- Ties the front and rear bottom members of a welded steel cabinet frame together and supports the cabinet's floor. The machine weighs 610 kg.
- Both ends butt against the vertical sides of 40 mm square steel tubes, 820 mm apart, and are welded there. Those tubes have 8 mm corner radii, so only the middle 24 mm of each side is flat.
- Datum: the underside of the neighbouring members. Their top is 40 mm above it. A 3 mm floor sheet is welded on at that level, and nothing may hang below the datum.
- At either end, a 16 mm steel plate may be welded to the rail's side and to the front or rear member, 8 to 24 mm above the datum and 140 mm long. A levelling foot pushes up on it with 1,000 N, 55 mm out from the rail's side and 90 mm from its end. While the machine is rolled on its four castors, one of them may push up on the plate instead, with 1,500 N, 170 mm out and 90 mm from the end. On an uneven floor either load doubles.
- Dry indoor use, painted with the frame.
- 50 a year.

The foot pushes up beside the rail, so the rail is twisted as well as bent. A closed section suits that, and I take 40 mm square tube with a 5 mm wall in S235, which also fills the given height exactly.

The castor is the worst case. With 3,000 N on it, bending is 3,000 × 90 = 270 N·m. Over a section modulus of about 6,500 mm³ that is 42 MPa. The twist, if the rail takes it all, is 3,000 N × 190 mm = 570 N·m, about 48 MPa in the wall. Together they come to just over 90 MPa, well below the steel's 235 MPa.

The plate's weld to the front or rear member must not be left out. Held by the rail alone, the plate would put 3,000 N × 170 mm = 510 N·m into 140 mm of the 5 mm side wall, half upward and half downward. That is about 440 MPa, past yield.

The tube's corners have an 8 mm radius, which leaves a flat 24 mm high on each side. The foot's plate, 8 to 24 mm up, lands wholly on that flat, so it gets a proper weld.

The piece is sawn square to 820 mm and has no holes. Floor, plates and ends are all welded. At each end, two of the walls meet the neighbour's rounded corner, and the gap there is filled with weld.

CAD program (FreeCAD, mm):

```python
"""Cross rail, lying along y. The origin is its middle, 20 mm above the brief's datum."""

import FreeCAD as App
import Part
from FreeCAD import Vector

DEPTH = 900
TUBE, TUBE_WALL, TUBE_R = 40, 5, 8


def rounded_bar(size, radius, length):
    bar = Part.makeBox(size, length, size, Vector(-size / 2, -length / 2, -size / 2))
    long_edges = [e for e in bar.Edges if abs(e.BoundBox.YLength - length) < 0.01]
    return bar.makeFillet(radius, long_edges)


def frame_tube(length):
    outer = rounded_bar(TUBE, TUBE_R, length)
    inner = rounded_bar(TUBE - 2 * TUBE_WALL, TUBE_R - TUBE_WALL, length)
    return outer.cut(inner)


def make_cross_rail():
    return frame_tube(DEPTH - 2 * TUBE)


result = make_cross_rail()
Part.show(result)
```
